We need the rear tie between the two frame beams of a 45 t container reach stacker. The beams' inner faces stand 520 mm either side of the machine's middle. There they begin 500 above the ground and run up past 3,000. The tie must keep them from racking against each other.

The engine's cooler stands 130 ahead of it. Its core is 860 wide and reaches from 910 to 1,680 above the ground, and all its hot air has to leave rearwards past this part. Two steering hoses also pass, 60 either side of the middle and 900 up.

On the rear side it carries a control box, 192 by 142, held by two M6 bolts 90 apart, and a horn with an M8 stud. Expect heat, rain and road dirt. 400 a year.

The part has to be stiff in its own plane and yet open to air, so I make it a frame cut from one plate of S355, 40 thick, and weld it between the beams. It is 1,040 wide and reaches from 520 to 1,800 above the ground.

The window is 840 by 760. With its corners it leaves 0.63 m² for a core of 0.66 m². Only 0.54 m² of that lies straight behind the core, whose top 120 faces the band above the window. The air from there turns down through the gap of 130 ahead of the plate, which is deeper than that strip is high, so little air is held back. Round it stay 100 at each side, 280 below and 240 above. Racking bends such a frame hardest at its corners, so the window's corners have a radius of 120.

The steering hoses go through the window and need no holes of their own. The cables that pass the plate have room there too, so the band above is left whole but for its threads. A hole of 100 beside them would take 100 of the band's 240, close to a corner of the window, and nothing would pass it. The band is deep enough for the control box and the horn, and shields them from the air stream; their M6 and M8 threads go straight into the plate. Cutting gives the outline and the window in one setting. The thread holes are too small to be cut through 40, so they are drilled, 5 for M6 and 6.8 for M8, and tapped from the rear.

CAD program (OpenSCAD, mm):

```openscad
// Rear cross plate. The cooling air leaves through its window.

$fn = 192;

LAMP_D = 8;
SCREW_D = 6;
DECK = 1800;
BELLY = 500;
BEAM_IN = 520;
CROSS_T = 40;
NODE_SCREWS = [45, -45];
REAR_NODE = [-330, 1690];
WINDOW_R = 120;

module rect(u0, u1, v0, v1) {
    translate([u0, v0]) square([u1 - u0, v1 - v0]);
}

module outline() {
    difference() {
        rect(-BEAM_IN, BEAM_IN, BELLY + 20, DECK);

        // window
        offset(r = WINDOW_R) offset(delta = -WINDOW_R)
            rect(-420, 420, 800, 1560);

        // holes
        translate([0, REAR_NODE[1]]) circle(d = LAMP_D);
        for (x = NODE_SCREWS)
            translate([REAR_NODE[0] + x, REAR_NODE[1]]) circle(d = SCREW_D);
    }
}

rotate([90, 0, 0])
    linear_extrude(height = CROSS_T, center = true)
        outline();
```
